Tools on a 15 kg robot bolt to this piece, which turns with the last reducer. Datum is the reducer's output face, 50 mm across, with eight M4 threads on a 43 mm circle; its fixed case ends 3 mm behind. The tool face must be 55 mm ahead and follow ISO 9409-1-50-4-M6: 63 mm across, a 31.5 mm recess, four M6 and a 6 mm dowel on a 50 mm circle. A ball bearing, 30 × 9 mm, supports the reducer's input shaft just ahead of the datum and needs a seat for its outer ring. Torque peaks at 50 Nm, and the 150 N load is centred 80 mm beyond the tool face. The axis needs a mark for its zero. Make 25 a year.

Everything here is round and on one axis, so it is turned from C45, with the holes drilled afterwards. Steel keeps the M6 threads sound through many tool changes.

The reducer's screws have to go in from the tool side, between the tool's own threads. They stand at 22.5° to them, in 7.5 mm pockets 17 mm deep, which leaves about 3 mm of metal beside each M6. At 4 kN each the eight M4 hold 8 × 4000 × 0.12 × 0.0215 = 83 Nm by friction, against 50.

A 2 mm rim centres the flange on the reducer's output and stays 1 mm off the fixed case. Inside it lies the bearing's seat, 0.01 mm under size. A 6 mm web behind the recess shuts the reducer off from dirt. The neck is 55 mm across and widens to 63 for the last 17 mm. A 4 mm hole in its side marks the zero.

CAD program (build123d, mm):

```python
"""Tool flange: the datum, the reducer's output face, lies at z = 65, and +z points toward the tool."""

import math
from collections import namedtuple
from build123d import *

Hole = namedtuple("Hole", "kind places d depth pitch", defaults=(None,))  # kind: drill, blind drill, tap, tap through, pocket, bore (a fit, with a lead-in), ream, blind ream
Round = namedtuple("Round", "start outside inside grooves", defaults=((), ()))  # steps of (diameter, to z); grooves (root diameter, from z, to z)
PITCH = {3: 0.5, 4: 0.7, 5: 0.8, 6: 1, 8: 1.25, 10: 1.5, 12: 1.75, 16: 2, 20: 2.5}
CLEAR = {3: 3.4, 4: 4.5, 5: 5.5, 6: 6.6, 8: 9, 10: 11, 12: 13.5, 16: 17.5, 20: 22}
WAYS = {"+X": (1, 0, 0), "-X": (-1, 0, 0), "+Y": (0, 1, 0), "-Y": (0, -1, 0), "+Z": (0, 0, 1), "-Z": (0, 0, -1)}
LEAD = 0.5  # lead-in chamfer of bores, spigots and shaft ends
NIP = 0.01
BITE = 0.03
CENTRE = [(0, 0)]


def sin(degrees):
    return math.sin(math.radians(degrees))


def cos(degrees):
    return math.cos(math.radians(degrees))


def tan(degrees):
    return math.tan(math.radians(degrees))


def polar(r, angle, about=(0, 0)):
    return about[0] + r * cos(angle), about[1] + r * sin(angle)


def circle_of(count, d, first=0, about=(0, 0)):
    return [polar(d / 2, first + 360 * k / count, about) for k in range(count)]


def on(way, level, points=CENTRE):
    """Planes that face that way, at that level of the axis; the points are on the other two axes, in the order x, y, z."""
    k = "XYZ".index(way[1])
    return [Plane((*p[:k], level, *p[k:]), x_dir=(0, 1, 0) if k == 0 else (1, 0, 0), z_dir=WAYS[way]) for p in points]


def radial(r, angle, z, about=(0, 0)):
    return Plane((*polar(r, angle, about), z), x_dir=(0, 0, 1), z_dir=(cos(angle), sin(angle), 0))


def zero_mark(*places, depth=5):
    """Each axis has two such holes, which lie in one plane at its zero: pins in them master it after a motor or a belt is changed."""
    return Hole("blind ream", places, 4, depth)


FLANGE_REACH = 120
KEY_DEPTHS = {3: (1.8, 1.4), 4: (2.5, 1.8), 5: (3, 2.3), 6: (3.5, 2.8), 8: (4, 3.3)}  # in the shaft, in the hub
B_6200 = (10, 30, 9)
SPIN_OUTPUT_D = 50
SPIN_FACE = 65
SPIN_OUTPUT_SCREWS = circle_of(8, 43, 22.5)
FLANGE_D, FLANGE_RECESS_D, FLANGE_SCREWS, FLANGE_DOWEL = 63, 31.5, circle_of(4, 50, 45), [(25, 0)]
FLANGE_NECK_D, FLANGE_WEB_END, FLANGE_SEAT = 55, SPIN_FACE + 16, SPIN_FACE + 38
TOOL_FLANGE = Round(SPIN_FACE - 2, [(FLANGE_NECK_D, FLANGE_REACH - 17), (FLANGE_D, FLANGE_REACH)],
                    [(SPIN_OUTPUT_D, SPIN_FACE), (B_6200[1] - NIP, SPIN_FACE + B_6200[2]), (24, SPIN_FACE + B_6200[2] + 1), (0, FLANGE_WEB_END),
                     (FLANGE_RECESS_D, FLANGE_REACH)])
TOOL_FLANGE_HOLES = [Hole("tap", on("+Z", FLANGE_REACH, FLANGE_SCREWS), 6, 11),
                     Hole("blind ream", on("+Z", FLANGE_REACH, FLANGE_DOWEL), 6 - BITE / 2, 10),
                     Hole("pocket", on("+Z", FLANGE_REACH, SPIN_OUTPUT_SCREWS), 7.5, FLANGE_REACH - FLANGE_SEAT),
                     Hole("drill", on("-Z", SPIN_FACE, SPIN_OUTPUT_SCREWS), CLEAR[4], FLANGE_SEAT - SPIN_FACE),
                     zero_mark(radial(FLANGE_NECK_D / 2, -90, FLANGE_WEB_END + 7))]


def wrapped(*wheels):
    """The outline of a band that runs counter-clockwise round wheels (x, r) or (x, r, y); one with a negative radius presses on its back."""
    centres, radii = [(x, *(y or [0])) for x, _, *y in wheels], [wheel[1] for wheel in wheels]
    normals = [math.degrees(math.atan2(b[1] - a[1], b[0] - a[0]) - math.acos((p - q) / math.dist(a, b)))
               for a, b, p, q in zip(centres, centres[1:] + centres[:1], radii, radii[1:] + radii[:1])]
    arcs = [[polar(r, first + k * ((last - first) % math.copysign(360, r)) / 2, centre) for k in range(3)]
            for centre, r, first, last in zip(centres, radii, normals[-1:] + normals, normals)]
    return Face(Wire([edge for arc, following in zip(arcs, arcs[1:] + arcs[:1])
                      for edge in (Edge.make_three_point_arc(*arc), Edge.make_line(arc[2], following[0]))]))


def revolved(profile):
    return Solid.revolve(Face(Wire.make_polygon([(r, 0, z) for r, z in profile])), 360, Axis.Z)


def spun(profile, places=(Plane.XY,), mode=Mode.ADD):
    """A closed profile of (radius, z), revolved about each plane's normal."""
    add([p * revolved(profile) for p in places], mode=mode)


def disc(d, start, end, places=(Plane.XY,), mode=Mode.ADD, inside=0, end_d=None):
    spun([(inside / 2, start), (d / 2, start), ((end_d or d) / 2, end), (inside / 2, end)], places, mode)


def pitch_of(hole):
    return hole.pitch or PITCH[hole.d]


def tap_drill_depth(hole):
    return hole.depth + 2 * pitch_of(hole)


def cut(*holes):
    for hole in holes:
        kind, places, r, depth = hole.kind, hole.places, hole.d / 2, hole.depth
        if kind == "tap":
            core, floor = r - pitch_of(hole) / 2, tap_drill_depth(hole)
            wall = [(r, 0), (r, -depth), (core, -depth), (core, -floor), (0, -floor - core * tan(20))]
        elif kind.startswith("blind"):
            wall = [(r, 0), (r, -depth), (0, -depth - r * tan(20 if kind == "blind ream" else 31))]
        elif kind == "bore":
            wall = [(r + LEAD, 0), (r, -LEAD), (r, -depth), (0, -depth)]
        else:
            wall = [(r, 0), (r, -depth), (0, -depth)]
        spun([(0, 0), *wall], places, Mode.SUBTRACT)


def stepped(start, steps, outward, lead=LEAD):
    """The line of (radius, z) along a row of steps, with a lead-in on each edge that stands out."""
    line = []
    for k, (d, end) in enumerate(steps):
        begin, r = steps[k - 1][1] if k else start, d / 2
        drops = [(r - steps[j][0] / 2) * outward if 0 <= j < len(steps) else 9 for j in (k - 1, k + 1)]
        first, last = [min(lead, (end - begin) / 3) if drop > 0.9 and d else 0 for drop in drops]
        line += [(r - outward * first, begin), (r, begin + first)] if first else [(r, begin)]
        line += [(r, end - last), (r - outward * last, end)] if last else [(r, end)]
    return line


def round_lines(piece):
    inside = list(piece.inside)
    if not inside or inside[-1][1] < piece.outside[-1][1]:
        inside.append((0, piece.outside[-1][1]))
    return stepped(piece.start, piece.outside, 1), stepped(piece.start, inside, -1)


def turned(piece):
    outside, inside = round_lines(piece)
    spun(outside + inside[::-1])
    for d, start, end in piece.grooves:
        disc(d + 10, start, end, inside=d, mode=Mode.SUBTRACT)


def slot(length, width):
    return wrapped((-(length - width) / 2, width / 2), ((length - width) / 2, width / 2))


def key_place(way):
    return Plane((way.shaft_d / 2 - KEY_DEPTHS[way.key[0]][0], 0, way.at), x_dir=(0, 0, 1), z_dir=(1, 0, 0))


def shaft_keyways(*ways):
    for way in ways:
        extrude(key_place(way) * slot(way.key[2], way.key[0]), way.key[1], mode=Mode.SUBTRACT)


shape = TOOL_FLANGE
holes = TOOL_FLANGE_HOLES
keyways = ()

with BuildPart() as piece:
    turned(shape)
    cut(*holes)
    shaft_keyways(*keyways)

result = piece.part
```
